In the smallest burner of a gas hob, 1.0 kW, this piece mixes gas with air and shapes the ring of flames. It rests, at any angle, on a cup collar with a 23 mm bore and a 27 mm outside, whose rim is 2.2 mm above the burner's seat; a 0.7 mm jet on the axis points up from 20.8 mm below the seat, and all air must come from above the seat. Two M4 pan heads, 8 mm across and 3.1 mm high, their top edges rounded to 1.7 mm, stand on the seat beneath this piece, 18 mm from the axis, and it must clear them at any angle. A loose 52 mm cap lies on top, flat but for a central dish 2.5 mm deep and 25.7 mm across, which must stay centred, and a spark pin of 2 mm stands 28.2 mm from the axis with its tip 12.5 mm above the seat. The cook lifts it off for washing; 50,000 a year.

The shape is a tube, a deck and a toothed rim in one piece, which suits die-casting in aluminium A380. The flame ports open upward to the pull, and the rim is faced flat for the cap.

The throat is 10 mm at its narrowest, 79 mm² in area. Its tube starts 8.8 mm above the jet and flares under the cap's dish. Sixteen ports, 4.5 mm deep and 1.2 to 1.75 mm wide, are too narrow for a flame to pass back. With shallow slots that carry the flame round they total about 115 mm², or 870 W/cm².

Three ribs rest on the collar, and their sloping noses lead the crown into the cup at any angle. Air enters through a 2.5 mm gap under the skirt and passes between the ribs. Ribs and skirt clear the rounded screw heads by 0.6 mm at any angle with the crown centred, and by 0.2 mm at the end of its play in the collar. Three pegs stand round the dish with 0.5 mm of play. The body is 48 mm across, which leaves a 3.2 mm spark gap.

The model, in FreeCAD:

```python
"""Auxiliary crown."""

import FreeCAD as App
import Part
from FreeCAD import Vector
from math import hypot, radians, tan


def run(rise, angle):
    """How far a wall that leans by this angle moves sideways."""
    return rise * tan(radians(angle))


TOP_T = 0.8
DISH, CROWN, BORE, THROAT, PORTS = 22, 48, 23, 10, 16
AIR_GAP, CROWN_TOP = 2.5, 16.5  # above the seat
CAP_T, DISH_RUN = 3, 0.9
CAP_PLAY, PEG_TOP_D, PEG_FOOT_D, PEG_GAP = 0.4, 2.4, 3.4, 0.3  # three pegs stand round the dish's steep wall and end just under the cap
CROWN_WALL, TEETH_IN, TEETH_W, MIXER_END, FLARE = 2.5, 2.2, 4, -12, 3  # the throat flares into the gap under the dish
PORT_W, PORT_H, CARRY_W, CARRY_H, PORT_DRAFT = 1.2, 4.5, 1.2, 0.6, 3.5  # flame ports, too narrow for a flame to pass, and carry-over slots
DECK_Z, CAST_R = 11.2, 0.6  # floor of the crown's chamber; inside radius of the die castings
CUP_WALL, COLLAR_H = 2, 3

ORIGIN, Z_AXIS = Vector(0, 0, 0), Vector(0, 0, 1)


def polygon_face(points):
    """Flat face with these corners."""
    return Part.Face(Part.makePolygon(points + points[:1]))


def profile(*points):
    """Half section (radius, height) revolved about z."""
    return polygon_face([Vector(x, 0, z) for x, z in points]).revolve(ORIGIN, Z_AXIS, 360)


def make_crown():
    """z = 0 on the burner seat. Air passes under the skirt and between the three feet into the cup."""
    r, throat, bore, under = CROWN / 2, THROAT / 2, BORE / 2, DECK_Z - CROWN_WALL
    teeth, waist, rest = r - TEETH_IN, DECK_Z - FLARE, COLLAR_H - TOP_T
    root, low = throat + 1.2, MIXER_END + 1
    nose = max(bore - run(rest - low, 28), root + 2)

    # a rib that rests on the cup's collar; its long sloping nose leads the crown into the cup
    side = [(root, under), (root, low), (nose, low), (bore - 0.5, rest - 1.5), (bore - 0.3, rest),
            (bore + CUP_WALL, rest), (bore + CUP_WALL + 2, under)]
    front = [(-0.75, low), (0.75, low), (1.4, under), (-1.4, under)]
    foot = polygon_face([Vector(x, -2, z) for x, z in side]).extrude(Vector(0, 4, 0))
    foot = foot.common(polygon_face([Vector(0, y, z) for y, z in front]).extrude(Vector(r, 0, 0)))

    crown = profile(
        (throat + FLARE, DECK_Z), (throat, waist), (throat + run(waist - MIXER_END, 2), MIXER_END), (throat + 2.3, MIXER_END), (throat + 3.1, under),
        (r - 3, under), (r - 2.5, AIR_GAP + 1), (r - 1.5, AIR_GAP), (r - 0.3, AIR_GAP), (r, DECK_Z),
    )
    for angle in (15, 135, 255):
        crown = crown.fuse(foot.rotated(ORIGIN, Z_AXIS, angle))

    def inside_corner(edge):
        """Edges on the deck's underside, and those where a foot meets the mixer tube."""
        ends = [v.Point for v in edge.Vertexes]
        on_deck = all(abs(p.z - under) < 0.01 for p in ends)
        on_tube = all(low - 0.1 < p.z < under + 0.1 and throat + 2.3 < hypot(p.x, p.y) < throat + 3.15 for p in ends)
        return on_deck or on_tube

    crown = crown.makeFillet(CAST_R, [e for e in crown.Edges if inside_corner(e)])

    def deck_circles(shape, smallest, largest):
        """Picks the circles on the chamber's floor by their radius."""
        on_floor = [e for e in shape.Edges if all(abs(v.Z - DECK_Z) < 0.01 for v in e.Vertexes)]
        return [
            e for e in on_floor
            if isinstance(e.Curve, Part.Circle) and smallest - 0.05 < e.Curve.Radius < largest + 0.05
        ]

    crown = crown.fuse(
        profile((teeth, DECK_Z), (teeth - 0.4, CROWN_TOP), (teeth - TEETH_W + 0.4, CROWN_TOP), (teeth - TEETH_W, DECK_Z))
    )
    crown = crown.makeFillet(CAST_R, deck_circles(crown, teeth - TEETH_W, teeth))

    peg_x = (DISH + DISH_RUN + CAP_T + PEG_TOP_D) / 2 + CAP_PLAY
    peg = Part.makeCone(PEG_FOOT_D / 2, PEG_TOP_D / 2, CROWN_TOP - DECK_Z - PEG_GAP, Vector(peg_x, 0, DECK_Z))
    for angle in (75, 195, 315):
        crown = crown.fuse(peg.rotated(ORIGIN, Z_AXIS, angle))
    crown = crown.makeFillet(CAST_R, deck_circles(crown, PEG_FOOT_D / 2, PEG_FOOT_D / 2))

    for width, depth, start in ((PORT_W, PORT_H, 90), (CARRY_W, CARRY_H, 90 + 180 / PORTS)):
        floor, top = CROWN_TOP - depth, CROWN_TOP + 1
        half = width / 2 + run(depth + 1, PORT_DRAFT)
        section = [(-width / 2, floor), (width / 2, floor), (half, top), (-half, top)]
        notch = polygon_face([Vector(teeth - TEETH_W - 1, y, z) for y, z in section]).extrude(Vector(TEETH_W + 2, 0, 0))
        long_floor_edges = [
            e for e in notch.Edges
            if e.Length > TEETH_W and all(abs(v.Z - floor) < 0.01 for v in e.Vertexes)
        ]
        notch = notch.makeFillet(0.5, long_floor_edges)
        for i in range(PORTS):
            crown = crown.cut(notch.rotated(ORIGIN, Z_AXIS, start + i * 360 / PORTS))
    return crown


result = make_crown()
Part.show(result)
```
